This plate tops the slide of a table positioner and carries a long arm that reaches forward over the work. Positions are from the guide's centreline and the slide's middle; heights are from the arm's seat. Below lies a carriage plate, 73 x 94 mm, its top 8 mm down, with a notch 18 mm wide and 21 mm deep in its rear edge; M6 screws pass into the guide's bearings 30 mm to each side and 40.5 mm to front and rear. These bearings stand under the carriage from 10.5 to 36.5 mm to each side, their tops 13 mm down; between them and to their left the room is free to 22 mm down. The arm, 29 mm wide, has its right side 37 mm to the right, M5 screws at 28 mm right, 25 mm forward and 30 mm back, and 4 mm dowel holes at 21 mm right, 41 mm to front and rear, shared with the carriage. A round stop, its flat face 6 mm across, meets the rear edge on the centreline, 9 mm down. A gauge holder with two M6 screws 55 mm apart must fit on the left. The arm brings 4 N m, the stop 50 N. Five a year.

The arm covers two of the bearing screws, so their heads must lie below its seat; counterbores 3.5 mm deep, the same for all four, do this and leave 4.5 mm under them. I mill the plate from 6061-T6, 129 x 94 x 18 mm, and anodise it.

Its underside is cut 10 mm deep over the carriage, leaving 8 mm above. The stop's flat spans 6 to 12 mm below the seat, so an 8 mm edge would catch only part of it. A lug 16 mm wide and 20 mm long therefore keeps the full depth there and drops into the carriage's notch with 1 mm of room.

Two 4 mm dowels are pressed into holes reamed to 3.98 mm and locate carriage and arm together. The left part stays 18 mm thick and takes the gauge holder's M6 threads below 6.5 mm counterbores. A shallow groove crosses its underside.

The model, in build123d:

```python
"""Slide plate. X runs right from the guide's centreline, Y to the rear from the slide's middle, Z up from the plate's underside: the arm's seat is at Z = 18."""

from build123d import *

FOOT_RISE = 30  # bench to the underside of the table's frame
BEAM_H = 80
DECK_Z = FOOT_RISE + BEAM_H
SHAFT_PITCH = 40
PILLOW_W = 26
PILLOW_L = 29
PILLOW_TOP = 18
PILLOW_IN, PILLOW_BOLT, PILLOW_PITCH = 9.5, 10, 16  # shaft to inner face; shaft to the two M6 threads, and their distance
PLATE_W, PLATE_L, PLATE_T, PLATE_RIGHT = 129, 94, 18, 37  # PLATE_RIGHT: rail's axis to the right edge
PLATE_Z = DECK_Z + 13
PLATE_LEFT = PLATE_RIGHT - PLATE_W
CARRIAGE_W, CARRIAGE_T = SHAFT_PITCH + 2 * (PILLOW_W - PILLOW_IN), 5
CARRIAGE_Z = DECK_Z + PILLOW_TOP
REBATE_X, REBATE_DEEP = -CARRIAGE_W / 2 - 0.5, CARRIAGE_Z + CARRIAGE_T - PLATE_Z
GROOVE_W, GROOVE_DEEP = 20, 6
LUG_W = 16
LUG_L = 20
LUG_R = 3
BOLT_X, PILLOW_Y = SHAFT_PITCH / 2 + PILLOW_BOLT, (PLATE_L - PILLOW_L) / 2
PLATE_HOLES = [(sx * BOLT_X, sy * (PILLOW_Y + PILLOW_PITCH / 2)) for sx in (-1, 1) for sy in (-1, 1)]
DOWEL_D = 4
DOWEL_PRESS = 0.02
DOWEL_X, DOWEL_PITCH = 21, 82  # two dowels in the slide plate locate the carriage plate below and the arm above
DOWEL_HOLES = [(DOWEL_X, s * DOWEL_PITCH / 2) for s in (-1, 1)]
ARM_LINE_IN = 9  # the arm's screws, from its right side
ARM_SCREWS = (-25, 30)
SPARE_X, SPARE_PITCH = -73, 55  # a spare seat of two M6 holes, blanked by their screws; from the rail's axis
ARM_SEAT = [(PLATE_RIGHT - ARM_LINE_IN, y) for y in ARM_SCREWS]
SPARE_SEAT = [(SPARE_X, s * SPARE_PITCH / 2) for s in (-1, 1)]
EDGE = 0.5
LEAD_IN = 0.3
CLEAR = {4: 4.5, 5: 5.5, 6: 6.6, 8: 8.4}
SINK_D, SINK_DEEP = 11, 6.5  # counterbore for ISO 4762 M6
BUTTON_SINK = 3.5  # its depth for ISO 7380 M6
ON = (Align.CENTER, Align.CENTER, Align.MIN)

with BuildPart() as plate:
    with Locations((PLATE_LEFT + PLATE_W / 2, 0)):
        Box(PLATE_W, PLATE_L, PLATE_T, align=ON)
    chamfer(plate.edges().group_by(Axis.Z)[-1], EDGE)
    with BuildSketch():  # rebate for the carriage, round the lug
        with Locations((REBATE_X, 0)):
            Rectangle(PLATE_W, PLATE_L, align=(Align.MIN, Align.CENTER))
        with Locations((0, PLATE_L / 2)):
            RectangleRounded(LUG_W, 2 * LUG_L, LUG_R, mode=Mode.SUBTRACT)
    extrude(amount=REBATE_DEEP, mode=Mode.SUBTRACT)
    with Locations((PLATE_LEFT, 0)):
        Box(REBATE_X - PLATE_LEFT, GROOVE_W, GROOVE_DEEP, align=(Align.MIN, Align.CENTER, Align.MIN), mode=Mode.SUBTRACT)
    with Locations(Plane.XY.offset(PLATE_T)):
        with Locations(PLATE_HOLES):
            CounterBoreHole(CLEAR[6] / 2, SINK_D / 2, BUTTON_SINK)
        with Locations(DOWEL_HOLES):
            CounterSinkHole((DOWEL_D - DOWEL_PRESS) / 2, DOWEL_D / 2 + LEAD_IN, counter_sink_angle=90)  # reamed
        with Locations(ARM_SEAT):
            Hole(5 / 2)  # M5
        with Locations(SPARE_SEAT):
            CounterBoreHole(6 / 2, SINK_D / 2, SINK_DEEP)  # M6

result = plate.part
```
